The thumb button of a handheld fan sits on a tactile switch and passes the press on. Heights are from the circuit board, on the switch's centreline.

- Switch: body 6 × 6 mm, 3.5 mm high. Round plunger 3.5 mm in diameter, top at 9.5 mm. It clicks at 1.6 N after 0.25 mm, is then fully down, and returns by itself. It is bought to take 50 N.
- Case: a round hole, 11 mm in diameter. Around it the wall's inner face is 15.0 mm up at the lowest, and its outer face is 17.3 mm up at the centre.

The button goes on the switch before the case is closed, and must not come out of the hole afterwards. People press near the edge as often as in the middle, and every press must click. A thumb can push with 50 N. Make it easy to find by touch. 200,000 a year.

Presses at the edge decide the inside. The cap tilts in its hole, and if its tube touched the switch's body first, the switch might not click. So the tube ends 5.0 mm above the board, 1.25 mm clear of the body with the switch fully down. The switch itself ends the stroke.

Four seats inside the tube bear on the plunger's top. They have 2.2 mm² together, so 50 N gives 23 MPa, which ABS takes. Below them four slim ribs grip the plunger with 0.03 mm of bite a side and hold the cap on.

The cap is 10 mm across, with 0.5 mm all round in its hole, and stands 1.3 mm proud. A 12.8 mm flange sits behind the wall, about 0.5 mm off it, and keeps the cap in.

A pinwheel of five vanes, 0.35 mm deep, marks it for the thumb. It stands up in the mould's cavity. The mould parts at the hidden flange.

The model, in FreeCAD:

```python
"""Button. Z = 0 lies 1.3 mm above the circuit board, so heights here are 1.3 mm less than those from the board."""

from math import radians, tan
import FreeCAD as App
import Part
from FreeCAD import Vector

THIN = 1.4
LEAST_DRAFT = 0.6
BUTTON_D = 10
BUTTON_FRONT = 17.3
VANES = 5
VANE_DEPTH = 0.35
FLANGE_Z, FLANGE_D, TUBE_D, TUBE_BORE, GRIP_RIBS, GRIP_L = 12.2, 12.8, 5.5, 3.7, 4, 2  # of the button
GRIP_BITE, SEAT_W, SEAT_ANGLE = 0.03, 0.8, 28  # of the ribs in its tube
TUBE_CLEAR = 1.25  # over the body of the pressed switch
BOARD_TOP = -1.3
SWITCH_BODY = 3.5
SWITCH_H = 9.5
PLUNGER_D = 3.5
SWITCH_TRAVEL = 0.25


def lean(height, angle=LEAST_DRAFT):
    """How far a drafted wall leans over its height."""
    return abs(height) * tan(radians(angle))


def turned(points, angle=360):
    """A ring about Z, or a sector of it on X, from (radius, z) corners."""
    corners = [Vector(x, 0, z) for x, z in points]
    profile = Part.Face(Part.makePolygon(corners + corners[:1]))
    ring = profile.revolve(Vector(0, 0, 0), Vector(0, 0, 1), angle)
    return ring.rotated(Vector(0, 0, 0), Vector(0, 0, 1), -angle / 2)


def arc(*points):
    """An arc on the button's front through three (x, y) points."""
    return Part.Arc(*[Vector(x, y, BUTTON_FRONT) for x, y in points]).toShape()


r, under, foot = BUTTON_D / 2, BUTTON_FRONT - THIN, BOARD_TOP + SWITCH_BODY + SWITCH_TRAVEL + TUBE_CLEAR
tube, bore, seat = TUBE_D / 2, TUBE_BORE / 2, BOARD_TOP + SWITCH_H

# Hollow cap with a flange that keeps it in the case. Its tube stays clear of the switch's body,
# so that the switch itself ends the stroke, even under a cocked cap
button = turned([(0, BUTTON_FRONT), (r - 0.07, BUTTON_FRONT), (r, FLANGE_Z + 1), (FLANGE_D / 2, FLANGE_Z + 1), (FLANGE_D / 2, FLANGE_Z),
                 (r - 1, FLANGE_Z), (r - 1.05, under), (tube + lean(under - foot), under), (tube, foot), (bore, foot),
                 (bore - lean(under - foot), under), (0, under)])
button = button.makeFillet(0.6, [e for e in button.Edges if e.BoundBox.ZMin > BUTTON_FRONT - 0.01])

# Ribs grip the 3.5 mm plunger of a 6 x 6 tactile switch; a broad seat over each drives it
crest = PLUNGER_D / 2 - GRIP_BITE
grip_rib = turned([(bore + 0.1, seat), (crest, seat), (crest, seat - GRIP_L / 3), (bore + 0.1, seat - GRIP_L)], angle=10)
seat_rib = turned([(bore + 0.1, under), (crest - SEAT_W - 0.1, under), (crest - SEAT_W, seat), (bore + 0.1, seat)], angle=SEAT_ANGLE)
for rib in (grip_rib, seat_rib):
    for i in range(GRIP_RIBS):
        button = button.fuse(rib.rotated(Vector(0, 0, 0), Vector(0, 0, 1), i * 360 / GRIP_RIBS))
button = button.removeSplitter()

# Pinwheel
outline = Part.Wire([
    arc((1, 0), (2.3, 0.1), (3.5, 1.2)),
    arc((3.5, 1.2), (3.7, 0), (3.4, -1.4)),
    arc((3.4, -1.4), (2.1, -1.1), (1, 0)),
])
vane = Part.Face(outline).extrude(Vector(0, 0, -VANE_DEPTH))
vane = vane.makeFillet(0.25, [e for e in vane.Edges if isinstance(e.Curve, Part.Line)])
for i in range(VANES):
    button = button.cut(vane.rotated(Vector(0, 0, 0), Vector(0, 0, 1), i * 360 / VANES))

result = button
Part.show(result)
```
